Six springy seats, two to a coil, let two rigid steel clamps, one at the front and one at the back, each press on all three coils of a dry-type transformer, although the coils differ slightly in height and shrink with age. Each lies between the flat head of a block, 12 × 34 mm, and a clamp's flange, which is drawn down to 6.5 mm above it; a pin 4 mm in diameter stands up through the middle of the head and into the flange. The seat should press with about 250 N at that gap, in the coil's hot exhaust, and must first survive the baking of the varnish with core and coils; 2,400 a year are required.

What matters here is a force that changes little when the gap does. A pad 8 mm thick is squeezed by 1.5 mm, or 19%. If one coil stands 0.5 mm lower than the rest, its pad is still squeezed by 1 mm and keeps roughly two thirds of its force. A rigid packing would leave that coil loose.

The pad covers the whole head of the block, 12 × 34 mm with 2 mm corners. Its net area is about 392 mm², so 250 N makes 0.64 MPa. Sheet of 50 Shore A should give that at this squeeze. The force is an estimate, to be measured on a sample.

Silicone stays elastic in the exhaust and through the varnish's bake. The shape is flat, so a steel-rule die cuts it from sheet together with its 4 mm hole. The hole fits the pin closely, which keeps the pad from creeping out from under the flange.

The part in build123d (millimetres):

```python
"""Coil pad. Takes up the difference between the coils' heights, and their shrinkage; drawn at its free thickness, into the clamp's flange."""

from build123d import *

STACK = 105
CLAMP_FLANGE = 40
BOARD_T = 1.5
CLAMP_Y = STACK / 2 + BOARD_T  # inner face of the webs
BLOCK_Y = 60
UPPER_BLOCK_W = 12
BLOCK_HEAD = CLAMP_Y + CLAMP_FLANGE - BLOCK_Y
COIL_PAD_T = 8
COIL_PAD_CORNER = 2
PIN_D = 4

with BuildPart() as pad:
    with BuildSketch():
        RectangleRounded(UPPER_BLOCK_W, BLOCK_HEAD, COIL_PAD_CORNER)
        Circle(PIN_D / 2, mode=Mode.SUBTRACT)
    extrude(amount=COIL_PAD_T)

result = pad.part
```
